This panel closes the back of a tilting welding positioner and ties its two side plates together. All places are (y, z): y rearward from the machine's front, z up from the floor.

- The side plates' inner faces are 350 mm apart. Their rear edge is vertical at y = 300 down to z = 82, then slopes to (396, 17). The panel lies flush with it.
- Six threaded steel lugs, 6 mm thick, sit on its inside against the side plates, with holes at (289, 195), (289, 94) and (369, 22).
- The head tilts about (193, 277). When upright, its round table, 336 mm across the screw heads, stands through the panel's plane at that height.
- The drive swings through from behind: a bracket 136 mm wide reaching 213 mm from the tilt axis, and a brake 46 mm wide reaching 273 mm.

It carries no working load. We build 150 a year.

Two moving things pass through this panel, so its openings come first. A round cut of 178 mm radius about the tilt axis clears the table's screw heads by 10 mm. Below it, a notch 144 mm wide lets the drive through, with 4 mm on each side of the bracket. The notch runs 62 mm down the sloping toe, where its edge is 279 mm from the tilt axis, 6 mm beyond the brake's reach.

What remains is two side legs joined by a strip 48 mm deep across the toe. That strip is what ties the side plates together.

The panel is 2 mm DC01, laser cut and bent once at the heel with a 2 mm inner radius. This sheet bends that tightly without cracking. It is 349 mm wide, which leaves 0.5 mm to each side plate. The lugs are welded on and take all the screws, so the sheet itself needs no screw holes.

The part in CadQuery (millimetres):

```python
"""Rear panel."""

import math
import cadquery as cq


def sin(degrees):
    return math.sin(math.radians(degrees))


def cos(degrees):
    return math.cos(math.radians(degrees))


def tan(degrees):
    return math.tan(math.radians(degrees))


PIVOT_Z = 277
HALF_WIDTH = 185
WALL_T = 10
INSIDE = HALF_WIDTH - WALL_T
BACK_Y, HEEL_Z, TOE_SLOPE = 300, 82, 56
PANEL_T = 2
PANEL_R = 2
PANEL_HALF = INSIDE - 0.5
REAR_TOP_Z, REAR_TOE_L, REAR_CUT_R = 208, 110, 178
MOTOR_NOTCH_W, MOTOR_NOTCH_L, MOTOR_NOTCH_R = 144, 62, 12

REAR_PATH = [
    (BACK_Y, REAR_TOP_Z),
    (BACK_Y, HEEL_Z),
    (BACK_Y + REAR_TOE_L * sin(TOE_SLOPE), HEEL_Z - REAR_TOE_L * cos(TOE_SLOPE)),
]
toe_y, toe_z = REAR_PATH[-1]
behind_heel = (BACK_Y - PANEL_T, HEEL_Z - PANEL_T * tan(TOE_SLOPE / 2))
behind = [
    (toe_y - PANEL_T * cos(TOE_SLOPE), toe_z - PANEL_T * sin(TOE_SLOPE)),
    behind_heel,
    (BACK_Y - PANEL_T, REAR_TOP_Z),
]

panel = (
    cq.Workplane("YZ")
    .polyline(REAR_PATH + behind)
    .close()
    .extrude(PANEL_HALF, both=True)
    .edges(cq.selectors.NearestToPointSelector((0, BACK_Y, HEEL_Z)))
    .fillet(PANEL_R)
    .edges(cq.selectors.NearestToPointSelector((0, *behind_heel)))
    .fillet(PANEL_R + PANEL_T)
)

# room for the upright table
table_cut = (
    cq.Workplane("XZ", origin=(0, BACK_Y, 0))
    .center(0, PIVOT_Z)
    .circle(REAR_CUT_R)
    .extrude(PANEL_T)
)

# the motor swings through here
toe = cq.Plane(
    origin=(0, BACK_Y, HEEL_Z),
    xDir=(1, 0, 0),
    normal=(0, cos(TOE_SLOPE), sin(TOE_SLOPE)),
)
notch = cq.Sketch().rect(MOTOR_NOTCH_W, 2 * MOTOR_NOTCH_L).vertices().fillet(MOTOR_NOTCH_R)
motor_notch = cq.Workplane(toe).placeSketch(notch).extrude(MOTOR_NOTCH_L, both=True)

result = panel.cut(table_cut).cut(motor_notch)
```
